Behind the neck of a teaching robot, this part ties the head to the shoulders; the yearly need is 5,000. Its datum is the line where the upright back face of the neck, 24 mm wide and 16 mm high, meets the flat top of the shoulder beam: two M4 screws come through the neck at x ±8 mm, 12 mm up, and two more M4 screws enter the shoulder beam at x ±8 mm, 10 mm behind the face. A pupil may push the top of the head with 10 N from front or back, 40 mm above the shoulders, a cable jack overhangs the neck from 18 mm up, and the shoulder beam ends 17 mm behind the datum.

Two faces at right angles with a pair of screws in each call for a plain angle. At this number it comes from a progressive die, in 2 mm aluminium 5052-H32 with an inside radius of 2 mm, and is anodised.

The width of 24 mm matches the neck. The foot is 14.5 mm long and the leg 16.5 mm, which gives 4.5 mm from each hole's centre to the edge and keeps the leg 1.5 mm under the jack. With the holes 10 and 12 mm from the corner, the nuts on the leg and the screw heads on the foot clear the bend and each other.

If the angle took the whole push alone, 10 N × 40 mm = 0.4 N m would act on the foot's hole row. There (24 − 8.4) × 2² / 6 = 10.4 mm³ remain, so the stress is 38 MPa. The free corners are rounded by 2 mm for the pupils' fingers.

The part in build123d (millimetres):

```python
"""Neck bracket. The datum line is the y axis here, so the screws' x ±8 mm is y ±8; the foot runs back along x and the leg up along z."""

from build123d import *

GRID = 8
HOLE = 4.2
SHEET, BEND_R = 2, 2
BASE_L = 114
SLOT_ROW = 7
BRACKET_W, BRACKET_ROW, BRACKET_EDGE, BRACKET_R = 24, 12, 4.5, 2
CORNER_SCREW_X = 40
NECK_T = 8
SIDE_X = BASE_L / 2
UP = (Align.CENTER, Align.CENTER, Align.MIN)


def sheet_section(points, thickness, radius, plane):
    """The section of bent sheet whose middle runs through the points."""
    with BuildSketch(plane) as section:
        with BuildLine():
            FilletPolyline(*points, radius=radius + thickness / 2)
        trace(line_width=thickness)
    return section.sketch


BRACKETS = {  # holes (from the outer corner, across) in the foot and in the leg
    "neck": ([(2 * SLOT_ROW - NECK_T / 2, y) for y in (-GRID, GRID)], [(BRACKET_ROW, y) for y in (-GRID, GRID)]),
    "corner": ([(SIDE_X - CORNER_SCREW_X, y) for y in (-SLOT_ROW, SLOT_ROW)], [(BRACKET_ROW + k * GRID, 0) for k in (0, 1)]),
}


def bracket_lengths(kind):
    return [max(at for at, _ in holes) + BRACKET_EDGE for holes in BRACKETS[kind]]


kind = "neck"

(foot_holes, leg_holes), (foot, leg) = BRACKETS[kind], bracket_lengths(kind)
with BuildPart() as angle:
    extrude(sheet_section([(foot, SHEET / 2), (SHEET / 2, SHEET / 2), (SHEET / 2, leg)], SHEET, BEND_R, Plane.XZ), BRACKET_W / 2, both=True)
    fillet(angle.edges().filter_by(Axis.Z).group_by(Axis.X)[-1] + angle.edges().filter_by(Axis.X).group_by(Axis.Z)[-1], BRACKET_R)
    with Locations(*foot_holes):
        Cylinder(HOLE / 2, SHEET, align=UP, mode=Mode.SUBTRACT)
    with Locations(Plane.YZ), Locations(*[(y, z) for z, y in leg_holes]):
        Cylinder(HOLE / 2, SHEET, align=UP, mode=Mode.SUBTRACT)

result = angle.part
```
